Behind the hot zone of a vacuum furnace stands a round heat shield. Six spacers carry it from the zone's casing and set the slot through which quench gas leaves. 72 a year.

- The casing ends in a flat steel ring, 1494 mm inside and 1574 outside. The spacers stand on its rear face, on a circle of 1536.
- The shield's back plate is 5 thick, with a hole of 11 for each spacer on the same circle. The shield's insulated face lies 62 in front of this plate.
- The slot between that face and the ring's rear face must be 18.
- A skirt, 1494 outside, runs rearward from the ring inside the circle of spacers. They must not touch it.
- The shield weighs an estimated 100 kg and hangs upright.
- The casing runs at about 500 °C, in vacuum and nitrogen. Ring and plate are stainless steel.

What matters here is the length, since it sets the gas slot: 18 + 62 = 80 mm from ring to back plate. Turning makes all six alike, so the shield stands parallel to the casing.

I use 304, like the parts at both ends, so it welds to them, grows with them and doesn't rust between runs. The body is 25 in diameter. On a ring 40 wide that leaves at least 6 mm on each side for the weld, and it clears the skirt by 8.5.

At the shield's end a spigot of 10.8 × 5 fits the hole of 11. It places the plate before welding and ends flush with its back, where the weld goes.

Each spacer carries 100 × 9.81 / 6 = 164 N. If the spigot took half the bending alone, 164 × 40 N·mm on 10.8 mm would be 53 MPa. The shoulder beside it takes a share, so the real figure is lower.

CAD program (build123d, mm):

```python
"""Shield spacer. z = 0 is the front of the shield's back plate; z points forward, to the casing's ring."""

from build123d import *

LINER_T = 2
BLANKET_T = 60
SUPPORT_T = 5
REAR_SHIELD_GAP = 18
ADD = Mode.ADD


def outline(points):
    """A sketch through (u, v) or (u, v, corner radius)."""
    with BuildSketch() as sketch:
        Polygon(*[p[:2] for p in points], align=None)
        for u, v, radius in (p for p in points if len(p) == 3 and p[2]):
            fillet(sketch.vertices().sort_by_distance((u, v, 0))[0], radius)
    return sketch.sketch


def turned(profile, on=Pos(), mode=ADD, arc=360):
    """Revolves an (r, z) outline or sketch about the place's z."""
    revolve(on * Plane.XZ.location * (outline(profile) if isinstance(profile, list) else profile), Axis.Z.located(on), arc, mode=mode)


def broken(profile, edge):
    """An anticlockwise (r, z) outline with a chamfer on each outer corner."""
    points, out = [Vector(*p) for p in profile], []
    for a, b, c in zip(points[-1:] + points, points, points[1:] + points[:1]):
        corner = edge and b.X > 0 and (b - a).cross(c - b).Z > 0 and min((b - a).length, (c - b).length) > 1.5 * edge
        out += [b + (other - b).normalized() * edge for other in (a, c)] if corner else [b]
    return [(p.X, p.Y) for p in out]


def stepped(start, *steps, bore=0, on=Pos(), mode=ADD, edge=0):
    """A shaft from z = start, in steps of (diameter, up to z), with chamfers of edge."""
    heights = [start] + [z for _, z in steps]
    turned(broken([(bore / 2, start), *[(d / 2, h) for (d, z), z0 in zip(steps, heights) for h in (z0, z)], (bore / 2, heights[-1])], edge), on, mode)


SHIELD_BACK = -LINER_T - BLANKET_T

with BuildPart() as piece:
    stepped(-SUPPORT_T, (10.8, 0), (25, REAR_SHIELD_GAP - SHIELD_BACK))  # its spigot is welded into the shield's back plate

result = piece.part
```
